- What it is: the gloved left hand of an astronaut toy. It is a closed fist with the thumb to the front, and it grips nothing.
- Where it goes: the end of the forearm, whose wall is 2.6 mm thick with an 8 mm hole. The forearm closes round the hand in two halves, so the hand may be wider inside than the hole.
- Inside the forearm there is room 14 mm across and 10 mm deep, measured from the outer face.
- A rubber ring, 8 mm inside and 1.5 mm thick, lies against the inner side of that wall. The hand must squeeze it to 1.2 mm, so that it stays where a child turns it.
- It turns all round, without a stop.
- It is coloured trim, and the colour must not rub off.
- It must survive drops on a hard floor.
- Volume: 200,000 a year.

A solid fist would sink as it cools and take long to set, so this one is hollow. The cavity opens at the little finger, which faces backward, and leaves a roof of 1.4 mm inside the curl of the index finger and 3 mm over the palm. It is moulded in blue ABS, which keeps its colour when scuffed.

A solid thumb, 4.9 mm wide and up to 8.2 mm deep, would be about twice as thick as the walls round it, so it would sink and set last. The thumb therefore has a pocket from behind, 1.7 mm wide and as deep as its middle line, which leaves about 1.6 mm at the sides and 2.2 mm in front. The pocket ends short of the palm, so that its core draws straight back. Where the thumb crosses the palm, a groove 1.5 mm wide in the roof of the cavity does the same as far as the knuckle. Between pocket and groove 3.2 mm is left, about as much as over the palm.

The four fingers are 5.4 mm thick at a pitch of 4.6 mm. They overlap and form one stiff body with nothing thin to snap off. The undercuts round the fingers need slides in the mould. A round boss marks the thumb's knuckle.

The wrist peg is 7.7 mm across, for 0.3 mm of play in the hole. Its flange, 11.4 mm across, starts 3.8 mm from the hand: 2.6 mm of wall and 1.2 mm for the ring. The flange is 1.8 mm thick and can't pull out of the closed forearm. A bore of 4.2 to 4.5 mm keeps the peg's wall near 1.6 mm, and takes a slide of its own.

CAD program (build123d, mm):

```python
"""Left fist. The origin is on the wrist's axis, at the forearm's outer face; Y runs up into the forearm, and Z points forward."""

import math
from build123d import *

WALL = 1.6
RIB_DRAFT = 0.7
DRAFT = 1
SKIN_DRAFT = 1.5
THRUST_DRAFT = 3
PLAY = 0.3  # on the diameter of moulded journals
RING_GAP = 1.2
FLANGE = 1.8  # of the turning pegs
WRIST_R, WRIST_FLANGE_R, WRIST_WALL = 4, 5.7, 2.6
FINGER = [(6.5, -15.5), (-2, -22.5), (-12, -21.5), (-14.5, -16.3)]  # knuckle, two joints and tip
FINGER_Z, FINGER_PITCH, FINGER_D, JOINT_D = 4.8, 4.6, 5.4, 5.9
PALM, PALM_Z = [(-9.5, -0.5), (8, -0.5), (12.8, -8), (11, -17.5), (2, -18), (-3, -11.5), (-12.5, -11.5)], (11, 7)
GRIP = [(7, -3.2), (10.2, -8.4), (8.8, -14.4), (6, -15.3), (-2.2, -22), (-11.7, -21), (-14, -16), (-14, -12.5), (-9.2, -9.5), (-7.6, -3.2)]
GRIP_ROOF, GRIP_LID = 4, 5.4
THUMB, THUMB_D, KNUCKLE_D, KNUCKLE_BOSS_D = [(3, -8.5, 6), (-12, -9.4, 6), (-19.5, -9.4, 2.5)], 4.5, 11, 6.4
THUMB_POCKETS = [[(-19.8, -8.55), (-11.8, -8.55), (-11.8, -9.2), (-13.6, -10.25), (-19.8, -10.25)],  # behind its free end, clear of palm and hollow
                 [(-8.6, -8.45), (0.5, -7.9), (0.5, -9.4), (-8.6, -9.95)]]  # in the hollow's roof, as far as the knuckle


def slope(height, draft=DRAFT):
    return abs(height) * math.tan(math.radians(draft))


def pin(at, z0, z1, d, draft=DRAFT):
    """A round boss or core pin: d across at z0, wider toward z1."""
    return Solid.make_cone(d / 2, d / 2 + slope(z1 - z0, draft), abs(z1 - z0), Plane((*at[:2], z0), x_dir=(0.6, 0.8, 0), z_dir=(0, 0, z1 - z0)))


def outline(points, radius=0.0):
    """A polygon with rounded corners."""
    area = sum(a[0] * b[1] - b[0] * a[1] for a, b in zip(points, [*points[1:], points[0]]))
    face = Face(Wire.make_polygon([Vector(*p) for p in (points if area > 0 else points[::-1])]))
    return face.fillet_2d(radius, face.vertices()) if radius else face


def oblong(x0, x1, y0, y1, radius=0.0):
    return outline([(x0, y0), (x1, y0), (x1, y1), (x0, y1)], radius)


def grown(face, amount):
    return Face(face.outer_wire().offset_2d(amount, Kind.INTERSECTION))


def prism(face, z0, z1, draft=RIB_DRAFT):
    """A rib, pad or pocket: the face's outline at z0, wider toward z1."""
    body = Solid.extrude(Pos(0, 0, z0) * face, (0, 0, z1 - z0))
    sides = [side for side in body.faces() if abs(side.normal_at().Z) < 0.5]
    return body.draft(sides, Plane((0, 0, z0), z_dir=(0, 0, z0 - z1)), draft) if draft else body


def turned(profile, axis, at=(0, 0, 0)):
    """A solid of revolution about X, Y or Z through at; the profile is (along, radius)."""
    spots = {"X": lambda a, r: (a, 0, -r), "Y": lambda a, r: (0, a, -r), "Z": lambda a, r: (r, 0, a)}[axis]
    face = Face(Wire.make_polygon([Vector(spots(a, r)) + Vector(*at) for a, r in profile]))
    return Solid.revolve(face, 360, Axis(Vector(*at), Vector(spots(1, 0))))


def flanged_peg(axis, start, way, wall, radius, flange_r, thick=FLANGE):
    """A peg that turns in a wall this thick, with room for a friction ring under its flange."""
    seat, lean = wall + RING_GAP, slope(flange_r - radius, THRUST_DRAFT)
    profile = [(-1, 0), (-1, radius - PLAY / 2), (seat, radius - PLAY / 2), (seat + lean, flange_r), (seat + thick - 0.4, flange_r),
               (seat + thick - 0.1, flange_r - 0.3), (seat + thick + lean, radius - WALL), (seat + thick + lean, 0)]
    return turned([(start + way * along, r) for along, r in profile], axis)


def cap_section(radius, foot, rim, top):
    """The section of a round, domed solid."""
    edge = (radius - slope(rim - foot, SKIN_DRAFT), rim)
    with BuildSketch(Plane.XZ) as section:
        with BuildLine():
            Polyline(edge, (radius, foot), (0, foot), (0, top))
            TangentArc((0, top), edge, tangent=(1, 0))
        make_face()
    return section.sketch


def digit(points, d, joint_d):
    """A finger or thumb: round bones between ball joints."""
    spots = [Vector(p) for p in points]
    bones = [Solid.make_cylinder(d / 2, (b - a).length, Plane(a, x_dir=(b - a).cross(Vector(0, 0, 1)).cross(a - b), z_dir=b - a)) for a, b in zip(spots, spots[1:])]
    return bones + [Pos(p) * Rot(0, 0, 45) * Solid.make_sphere(joint_d / 2) for p in spots]


def thumb_pad():
    """It fills the thumb out backward, as far as the middle of the second finger."""
    (bend, y, high), (end, _, low), r = *THUMB[1:], THUMB_D / 2 + 0.2
    side = outline([(end - 5, -1), (end - 5, low), (end, low), (bend, high), (bend + 3, high), (bend + 3, -1)])
    plan = oblong(end - r, bend + 6, y - r, y + r, r - 0.1)
    return prism(plan, high, 0, DRAFT) & (Location(Plane.XZ) * prism(side, 0, 20, 0))


def thumb_pockets():
    """They reach from behind to the thumb's middle line, so that it is no thicker than the walls round it."""
    (root, _, _), (bend, _, high), (end, _, low) = THUMB
    side = outline([(end - 5, -1), (end - 5, low), (end, low), (bend, high), (root, high), (root, -1)])
    return [prism(outline(plan, 0.3), high, -0.5, DRAFT) & (Location(Plane.XZ) * prism(side, 0, 20, 0)) for plan in THUMB_POCKETS]


def grip():
    """The hollow of the fist, open at the little finger."""
    return prism(outline(GRIP, 0.8), GRIP_ROOF, -PALM_Z[0] - 3, DRAFT) + pin(THUMB[0], PALM_Z[1], GRIP_ROOF - 1, KNUCKLE_D - 4.4)


def wrist_bore():
    return turned([(-1.2, 0), (-1.2, WRIST_R - WALL - 0.3), (9, WRIST_R - WALL - 0.05), (9, 0)], "Y")


def fist(*planes):
    with BuildPart() as hand:
        for z in (-PALM_Z[0], PALM_Z[1]):
            add(prism(outline(PALM, 3.6), 0, z, -DRAFT))
        fillet(hand.edges().group_by(Axis.Z)[-1], 3)
        fillet(hand.edges().group_by(Axis.Z)[0], 1)
        add(prism(grown(outline(GRIP, 0.8), 0.3), GRIP_ROOF - 0.5, GRIP_LID, 0))
        for k in range(4):
            add(digit([(x, y, FINGER_Z - k * FINGER_PITCH) for x, y in FINGER], FINGER_D, JOINT_D))
        add([*digit(THUMB, THUMB_D, THUMB_D + 0.3), thumb_pad()])
        for d, rim, top in ((KNUCKLE_D, 1, 2.2), (KNUCKLE_BOSS_D, 2.4, 2.8)):
            add(Pos(*THUMB[0][:2]) * revolve(cap_section(d / 2, GRIP_ROOF, PALM_Z[1] + rim, PALM_Z[1] + top), Axis.Z, mode=Mode.PRIVATE))
        add(turned([(-1, 0), (-1, WRIST_FLANGE_R), (-0.25, WRIST_FLANGE_R - 0.2), (0, WRIST_R + 0.1), (0, 0)], "Y"))
        add(flanged_peg("Y", 0, 1, WRIST_WALL, WRIST_R, WRIST_FLANGE_R))
        add([grip(), wrist_bore(), *thumb_pockets()], mode=Mode.SUBTRACT)
        for plane in planes:
            mirror(about=plane, mode=Mode.REPLACE)
    return hand.part


result = fist()
```
